Design the hub of a driven robot wheel, 400 a year, for dry and wet indoor floors. A polyurethane tyre, 150 mm outside, 40 mm wide and 6 mm thick, will be moulded onto it and must neither creep sideways nor slip round under 12 N m. From the wheel's inner side face, a fixed bearing nose of 54 mm diameter reaches 12 mm into the wheel, followed by a spacer whose 54 mm flange ends at 15 mm; the hub seats on that. The axle is 19.98 mm in diameter with a 6 mm key, 18 mm long, standing 2.5 mm proud, and a 30 mm washer clamps the hub at the outer face. The wheel carries 195 N, at worst 500 N.

The nose decides the section: the inner side is bored out to 126 mm and 15 mm deep, which leaves a 25 mm thick web to sit on the axle and a 6 mm rim around the nose. The wheel's load then falls close to the bearing.

The hub is turned from a 6061 disc. On the key's 12 mm straight length, 12 N m presses with about 40 MPa, which the aluminium bears well, so no steel sleeve is needed. The keyway is broached right through.

For the tyre, the 138 mm rim has two turned grooves, 3 mm wide and 2.5 mm deep, that hold it sideways. Over the hollow part, 3.5 mm of rim remain under the groove. Twelve flutes, 2 mm deep and running in 22 mm from the outer face, carry the torque by shape, so the bond is not alone. Six 32 mm holes lighten the web and leave 10 mm spokes between them.

The model, in build123d:

```python
"""Wheel hub. Z runs outward along the axle; the wheel's inner side face lies at z = 55, its outer face at z = 95."""

from build123d import *

WHEEL_D = 150
WHEEL_W = 40
TREAD = 6
TRACK = 440
AXLE_D = 20
BEARING_W = 12
ARM_X = 145
OUTER_BEARING = 52
LIP = 3
GUARD = 3
ARM_NOSE, WHEEL_OUT = OUTER_BEARING + BEARING_W + LIP, (TRACK + WHEEL_W) / 2 - ARM_X
KEY = 6
RIM = 6
WHEEL_HOLE = 32
KEYWAY = AXLE_D / 2 + 2.8
RIM_D, GROOVE_D, RIM_GROOVE, RIM_GROOVES = WHEEL_D - 2 * TREAD, 133, 3, (WHEEL_OUT - WHEEL_W + 4, WHEEL_OUT - 7)  # the grooves' root, width and inner edges
FLUTES, FLUTE_D, FLUTE_DEEP, FLUTE_LONG = 12, 12, 2, 22
CUT = Mode.SUBTRACT


def block(xs, ys, zs, mode=Mode.ADD):
    with Locations((sum(xs) / 2, sum(ys) / 2, sum(zs) / 2)):
        Box(*(abs(b - a) for a, b in (xs, ys, zs)), mode=mode)


def rod(d, z0, z1, at=((0, 0),), mode=Mode.ADD):
    """Cylinders from z0 to z1 along the Z of each place."""
    with Locations(*at), Locations((0, 0, (z0 + z1) / 2)):
        Cylinder(d / 2, abs(z1 - z0), mode=mode)


def bore(d, z0, z1, at=((0, 0),)):
    rod(d, z0, z1, at, CUT)


def rims(part, d, *heights):
    """The circular edges of that diameter at those heights."""
    return [e for e in part.edges().filter_by(GeomType.CIRCLE) if abs(2 * e.radius - d) < 0.001 and any(abs(e.arc_center.Z - z) < 0.001 for z in heights)]


def wheel_holes():
    return [Rot(0, 0, 30 + 60 * k) * Pos(42, 0) for k in range(6)]


def rim_flutes():
    return [Rot(0, 0, 360 * k / FLUTES) * Pos(RIM_D / 2 - FLUTE_DEEP + FLUTE_D / 2, 0) for k in range(FLUTES)]


def wheel_rim():
    """What the tyre is moulded round: two grooves hold it sideways, and the flutes carry the torque."""
    with BuildPart() as p:
        rod(RIM_D, WHEEL_OUT - WHEEL_W, WHEEL_OUT)
        for z in RIM_GROOVES:
            bore(WHEEL_D, z, z + RIM_GROOVE)
            rod(GROOVE_D, z, z + RIM_GROOVE)
        bore(FLUTE_D, WHEEL_OUT - FLUTE_LONG, WHEEL_OUT, rim_flutes())
    return p.part


back = WHEEL_OUT - WHEEL_W
with BuildPart() as p:
    add(wheel_rim())
    bore(RIM_D - 2 * RIM, back, ARM_NOSE + GUARD)
    bore(AXLE_D, back, WHEEL_OUT)
    chamfer(rims(p, AXLE_D, ARM_NOSE + GUARD), 0.5)
    bore(WHEEL_HOLE, back, WHEEL_OUT, wheel_holes())
    block((0, KEYWAY), (-KEY / 2, KEY / 2), (back, WHEEL_OUT), CUT)  # DIN 6885 keyway

result = p.part
```
